One rod ties the two diaphragms of an air-operated pump together, so that air on one side pulls the other side in. Datum: the pump's centre.

- Each end butts against a diaphragm plate, held by an M12 × 55 bolt through a stack 28.7 mm thick.
- The plates stop on fixed faces 61 mm each side of centre. Total stroke is 50 mm.
- Plastic bearings, 22.25 mm bore, lie from 30 to 54 mm each side.
- Rubber U-cups for a 22 mm rod lie from 25 to 29 mm each side and hold 8 bar. The rod is pushed in through both after they are fitted.
- Worst pull, when the pump runs dry onto its stop: 14.4 kN.
- A fitter must be able to hold the rod still while tightening a bolt.
- Damp air, no oil, 200 cycles a minute.
- 5,000 a year.

With a plate on its stop at 61 mm, the other end stands 50 mm further out, at 111 mm. The rod is therefore 61 + 111 = 172 mm long.

Stainless 304 keeps its surface in damp air, which the U-cups need. The rod is turned from bar, tapped, milled and then ground to 22 mm. Each end tapers by 0.7 mm in radius over 2 mm, to open the seal lips gently.

The bolts reach 26.3 mm into the rod, so the M12 threads are 34 mm deep. Two flats, 19 mm apart and 10 mm long, take a spanner at one end. At full stroke they enter the bearing by 3 mm but stay 22 mm short of the seal. The rod must go in plain end first, because the edges of the flats would nick the seal lips.

The weakest section is there, where flats and thread leave about 245 mm². The 14.4 kN pull makes 59 MPa, which is low for this steel.

CAD program (CadQuery, mm):

```python
"""Shaft."""

import cadquery as cq

M12 = (12, 1.75, 10.2)
SHAFT_D, SHAFT_L, SHAFT_FLATS, FLATS_L, SHAFT_TAP, SHAFT_LEAD = 22, 172, 19, 10, 34, (0.7, 2)


def tapped(body, face, thread, depth):
    d, pitch, core = thread
    return body.faces(face).workplane().cboreHole(core, d, depth, depth + 2 * pitch)


r, half, (step, lead) = SHAFT_D / 2, SHAFT_L / 2, SHAFT_LEAD
shaft = (
    cq.Workplane("XZ")
    .polyline([(0, -half), (r - step, -half), (r, lead - half), (r, half - lead), (r - step, half), (0, half)])
    .close()
    .revolve(360, (0, 0, 0), (0, 1, 0))
)
for end in (">Z", "<Z"):
    shaft = tapped(shaft, end, M12, SHAFT_TAP)

flats = (
    cq.Workplane("XY", origin=(0, 0, half - FLATS_L))
    .rarray(1, SHAFT_FLATS + r, 1, 2)
    .rect(SHAFT_D, r)
    .extrude(FLATS_L)
)

result = shaft.cut(flats)
```
